- Holds the cell suspension that a vial filling machine draws from; it stands on the bench beside the machine.
- Capacity: at least 400 mL, with air space above.
- Datum: the centre of the neck's rim, measuring downward.
- Neck: GL45 thread, 45 x 4 mm. The screw cap's skirt reaches 21.4 mm below the rim.
- A flat silicone gasket, 42 mm outside and 31 mm inside, seals on the rim.
- Two tubes hang from the cap inside a 26 mm circle. One carries a dip hose, 7.9 mm across, that ends 169 mm below the rim and must not be blocked by the floor.
- The cap is tightened by hand to about 1.5 N m.
- Autoclaved at 121 °C between batches, vented through a filter; the contents must stay visible.
- Needed: 60 a year.

Repeated autoclaving and a clear view of the contents lead to borosilicate glass 3.3. Sixty a year do not justify a bottle mould, so each is worked from tube on a glass lathe, its thread is tooled, and it is annealed.

The dip hose sets the height. I leave 4 mm under its end and make the floor 3 mm thick, so the bottle is 169 + 4 + 3 = 176 mm high. About 17 mL stays below the hose.

The body is 86 mm across with a 3 mm wall. Its 80 mm bore holds about 500 mL below the shoulder, so 400 mL leaves air space. The inside corner at the floor has a 9 mm radius, and the shoulder runs in with 25 mm, which keeps the wall even and easy to rinse.

The neck's bore is 32 mm. It passes both tubes and leaves the gasket a 5 mm wide land on the rim. A ring 48 mm across sits below the thread, clear of the cap's skirt.

The model, in FreeCAD:

```python
"""Bottle. The origin is the centre of its underside, z up; the neck's rim is at z = 176."""

from math import sin, tan

import FreeCAD as App
import Part
from FreeCAD import Vector

BOTTLE_D = 86
BOTTLE_H = 176
GL45 = 45
BOTTLE_OUTER = [(0, 0), (BOTTLE_D / 2, 0, 12), (BOTTLE_D / 2, 104, 28), (20, 137, 5), (20, 141), (24, 143), (24, 146),
                (20, 148), (20, 153), (GL45 / 2, 156), (GL45 / 2, BOTTLE_H)]
BOTTLE_INNER = [(0, 3), (BOTTLE_D / 2 - 3, 3, 9), (BOTTLE_D / 2 - 3, 103, 25), (16, 137, 8), (16, BOTTLE_H)]


def route(points, radii):
    """Straights through the points, with a bend of each radius at the corners."""
    edges, start = [], points[0]
    for before, corner, after, radius in zip(points, points[1:], points[2:], radii):
        u, v = (before - corner).normalize(), (after - corner).normalize()
        half = u.getAngle(v) / 2
        reach = radius / tan(half)
        end = corner + u * reach
        edges.append(Part.LineSegment(start, end).toShape())
        start = corner + v * reach
        if radius:
            middle = corner + (u + v).normalize() * (radius / sin(half) - radius)
            edges.append(Part.Arc(end, middle, start).toShape())
    edges.append(Part.LineSegment(start, points[-1]).toShape())
    return Part.Wire(edges)


def outline(*corners):
    """Corners are (x, z) or (x, z, radius)."""
    points = [Vector(c[0], 0, c[1]) for c in [*corners, corners[0]]]
    return Part.Face(route(points, [c[2] if c[2:] else 0 for c in corners[1:]]))


def turned(*corners):
    return outline(*corners).revolve(Vector(0, 0, 0), Vector(0, 0, 1), 360)


result = turned(*BOTTLE_OUTER, *BOTTLE_INNER[::-1])
Part.show(result)
```
